A robot's foreleg swings when a sliding carriage pushes a slotted lever. Design the carriage. x is rearward and z up from the shoulder axis; y is outward from the chest's middle.

- Guides: 2 mm rods along x at y = 8, z = 3 and 12.5.
- Motors: two 2 mm rods at y = 12, z = -0.5 and 10. Each has a friction slider, 4 mm across and 4 mm long, that pushes with 1 N.
- Lever: takes a 2 mm pin at z = 6, at y 16.9 to 19.7. The pin travels from x = -10.6 to +3.4.
- End stops are the chest walls at x = -13.5 and +5.4. The rear wall has a pocket 4.2 mm deep and 4.4 high round the lower guide.
- A sensor above reads a 3 × 2 mm magnet at y = 10.
- Room: y 5.8 to 14, top z = 18.5.
- It must not jam. Needed: 5 a year.

Jamming is the main risk, since the motors push at y = 12 and the lever resists at about y = 18.3. That offset turns the carriage with 2 N × 6.3 mm = 12.6 N mm.

The walls are 18.9 mm apart and the pin needs 14 mm, which leaves 4.9 mm for the body. On that length alone, the guide would feel a side load of 2.6 N. A boss 3.7 mm across and 4 mm long enters the rear wall's pocket, stretches the bearing to 8.9 mm and cuts the load to 1.4 N. The upper guide only stops rotation, so its bore is 2.10 mm against 2.05 below. The two rods can't then fight each other.

The slot loads the guides more than the offset does. At the front end it leans 60° and pushes the pin up or down with as much as 2 N × 10.6 / 6 = 3.5 N. That twists the carriage about the lower guide with 3.5 N × 10.3 mm = 36 N mm, which the upper guide, 9.5 mm away, holds with 3.8 N. Each newton at the lever then presses the guides with about 1.9 N above, 2.6 N below and 1.4 N from the offset. Greased, with a friction of 0.15, that costs 0.9 N, so 2 N / 1.9 = 1.1 N still reaches the lever: the carriage loses almost half its push there, but doesn't jam.

The body is milled from front and back in 6061-T6 aluminium; the pin's hole is then cut from outside and the magnet's pocket from above. The sliders are glued into slots open to the outside. The lever pin is pressed into a 1.98 mm hole 6.8 mm long, and the magnet sits in a pocket on top.

The part in FreeCAD (millimetres):

```python
"""Right shoulder carriage. x is counted from the lever pin, y from the chest's middle, and z from 12 mm above the shoulder axis."""

import FreeCAD as App
import Part
from FreeCAD import Vector

PRESS = 0.02
SLIP = 0.02
RUNNING = 0.05
MAGNET_SEAT_D = 3.05
SHOULDER_Z = -12
LEVER_H = 6
GUIDE_D = 2
SHOULDER_ROD_Y, SHOULDER_RODS, SHOULDER_GUIDE_Y, SHOULDER_GUIDES = 12, (-2, -12.5), 8, (-9, 0.5)  # heights in the chest
SHOULDER_COLLARS = (4, 3)
CARRIAGE_X, CARRIAGE_Y, CARRIAGE_Z = (-2.9, 2), (6, 12.8), (-15.5, 4.5)  # x from its pin
CARRIAGE_MID = sum(CARRIAGE_X) / 2
BOSS_D = 3.7
BOSS_L = 4
SHOULDER_MAGNET_Y = 10
X, Y, Z = Vector(1, 0, 0), Vector(0, 1, 0), Vector(0, 0, 1)


def slot(x, y, z, d, length, depth):
    """A slot with its round end about (y, z), open toward +y; extrudes toward the tail."""
    r = d / 2
    sides = Part.makePolygon([
        Vector(x, y, z + r),
        Vector(x, y + length, z + r),
        Vector(x, y + length, z - r),
        Vector(x, y, z - r),
    ])
    end = Part.Arc(Vector(x, y, z - r), Vector(x, y - r, z), Vector(x, y, z + r)).toShape()
    return Part.Face(Part.Wire(sides.Edges + [end])).extrude(X * depth)


def drill(spot, out, d, depth):
    return Part.makeCylinder(d / 2, depth, Vector(*spot), -out)


GUIDE_BORES = (GUIDE_D + RUNNING, GUIDE_D + 2 * RUNNING)

(front, back), (inner, outer), (low, high) = CARRIAGE_X, CARRIAGE_Y, CARRIAGE_Z
carriage = Part.makeBox(back - front, outer - inner, high - low, Vector(front, inner, low))
inner_edges = [
    e for e in carriage.Edges
    if abs(e.CenterOfMass.y - inner) < 1e-6 and abs(e.Length - (back - front)) < 1e-6
]
carriage = carriage.makeFillet(1, inner_edges)

for z in SHOULDER_RODS:
    carriage = carriage.cut(slot(front, SHOULDER_ROD_Y, z, SHOULDER_COLLARS[0] + SLIP, 2, back - front))

boss = Part.makeCylinder(BOSS_D / 2, BOSS_L, Vector(back, SHOULDER_GUIDE_Y, SHOULDER_GUIDES[0]), X)
carriage = carriage.fuse(boss).removeSplitter()

for z, d in zip(SHOULDER_GUIDES, GUIDE_BORES):
    carriage = carriage.cut(drill((front, SHOULDER_GUIDE_Y, z), -X, d, back + BOSS_L - front))
carriage = carriage.cut(drill((0, outer, SHOULDER_Z + LEVER_H), Y, GUIDE_D - PRESS, outer - inner))
carriage = carriage.cut(drill((CARRIAGE_MID, SHOULDER_MAGNET_Y, high), Z, MAGNET_SEAT_D, 2))

result = carriage.removeSplitter()
Part.show(result)
```
